A drilling rig's mast swings on an upright post, pushed by two cylinders. Design the upper of two plates that turn with the post and hold the cylinders' pins.

Datum: post axis; angles from straight back.

- Post: 229.75 mm diameter, passing through and fixed to your plate.
- Underneath: a bearing flange of 272 mm diameter rubs on the plate, and a tube of 355.6 mm diameter joins it to the lower plate.
- Above: a box with sides 25.4 mm thick, whose inner faces stand 174 mm to each side. The sides run from 160 mm in front of the axis to 200 mm behind it.
- Cylinder pins: 49.7 mm diameter, 380 mm from the axis, at 62 degrees left and right. Each has a 108 mm flange on top, with three M10 bolts on an 84 mm circle, reaching 18 mm in.
- A fixed bridge has its edge 480 mm from the axis.

Each cylinder pushes with up to 317 kN, half of it on this plate. It swings 90 degrees each way. One per rig, 60 yearly.

Each pin hole takes 158 kN, so thickness comes first: in 25.4 mm plate the pin bears with 158,000 / (50 × 25.4) = 124 MPa. It is S355, laser-cut, with the pin holes finished to 50 mm. The same thickness holds the 18 mm of thread for the flange bolts.

The middle is a disc of 265 mm radius, which together with the ears gives the tube and the box above full support. The ears have a radius of 72 mm, which leaves 18 mm round the pin's flange. They reach 452 mm from the axis and pass the bridge with 28 mm to spare.

Straight tangents join ears and disc. The ear so widens to about 300 mm at the disc's radius, where the moment is 158 × 0.115 = 18 kNm: about 47 MPa. At the pin it is 167 mm wide; net of the pin's hole and one bolt hole, it sees 158,000 / (107 × 25.4) = 58 MPa.

The post's hole is 230.1 mm, a close fit for welding. Its 0.35 mm of play is too little for a laser cut in plate this thick, so the hole is cut small and bored to size.

The part in build123d (millimetres):

```python
"""Upper ear plate. The post's axis stands at x = 0, y = -330; +y is straight back, +x is left, and the underside lies at z = 0."""

import math
from build123d import *

T25 = 25.4
SMALL_PIN = 50
FLANGE_PCD = 84
POST_Y = -330
POST_D = 230
EAR_R = 380
EAR_ANGLE = 62
TOP = Plane.XY
CUT = Mode.SUBTRACT


def polar(r, angle, centre=(0, 0)):
    return centre[0] + r * math.cos(math.radians(angle)), centre[1] + r * math.sin(math.radians(angle))


def bearing_of(a, b):
    return math.degrees(math.atan2(b[1] - a[1], b[0] - a[0]))


def pitch_circle(d, count, start=0):
    return [polar(d / 2, start + 360 * k / count) for k in range(count)]


EAR = polar(EAR_R, 90 - EAR_ANGLE, (0, POST_Y))


def face_of(arcs):
    """A face from corners (start, middle, end), with straight lines from each to the next."""
    edges = []
    for (a, m, b), following in zip(arcs, arcs[1:] + arcs[:1]):
        if math.dist(a, b) > 1e-6:
            edges.append(Edge.make_three_point_arc(a, m, b))
        if math.dist(b, following[0]) > 1e-6:
            edges.append(Edge.make_line(b, following[0]))
    return Face(Wire(edges))


def around(*circles):
    """The outline that runs anticlockwise round circles (x, y, r); a negative radius is a hollow."""
    normals = [bearing_of(a, b) - math.degrees(math.acos((a[2] - b[2]) / math.dist(a[:2], b[:2]))) for a, b in zip(circles, circles[1:] + circles[:1])]
    arcs = []
    for k, (x, y, r) in enumerate(circles):
        sweep = (normals[k] - normals[k - 1]) % 360 - 360 * (r < 0)
        arcs.append([polar(r, normals[k - 1] + sweep * f, (x, y)) for f in (0, 0.5, 1)])
    return face_of(arcs)


def discs(d, *centres):
    return [Pos(*c) * Face(Wire.make_circle(d / 2)) for c in centres or [(0, 0)]]


def pad(plane, sketch, start, end, mode=Mode.ADD):
    """Extrudes a sketch on the plane from start to end along the third axis."""
    way = Vector(*map(abs, plane.z_dir))
    faces = sketch if isinstance(sketch, list) else [sketch]
    extrude([Pos(way * start) * (plane * f) for f in faces], end - start, dir=way, mode=mode)


def pierce(plane, sketch):
    pad(plane, sketch, -7000, 7000, CUT)


def flange_seat(plane, *centres):
    pierce(plane, discs(SMALL_PIN, *centres))
    pierce(plane, discs(10, *[(x + u, y + v) for x, y in centres for u, v in pitch_circle(FLANGE_PCD, 3)]))


def ear_outline():
    x, y = EAR
    return around((0, POST_Y, 265), (x, y, 72), (0, POST_Y, 265), (-x, y, 72))


with BuildPart() as p:
    pad(TOP, ear_outline(), 0, T25)
    pierce(TOP, discs(POST_D + 0.1, (0, POST_Y)))
    flange_seat(TOP, EAR, (-EAR[0], EAR[1]))

result = p.part
```
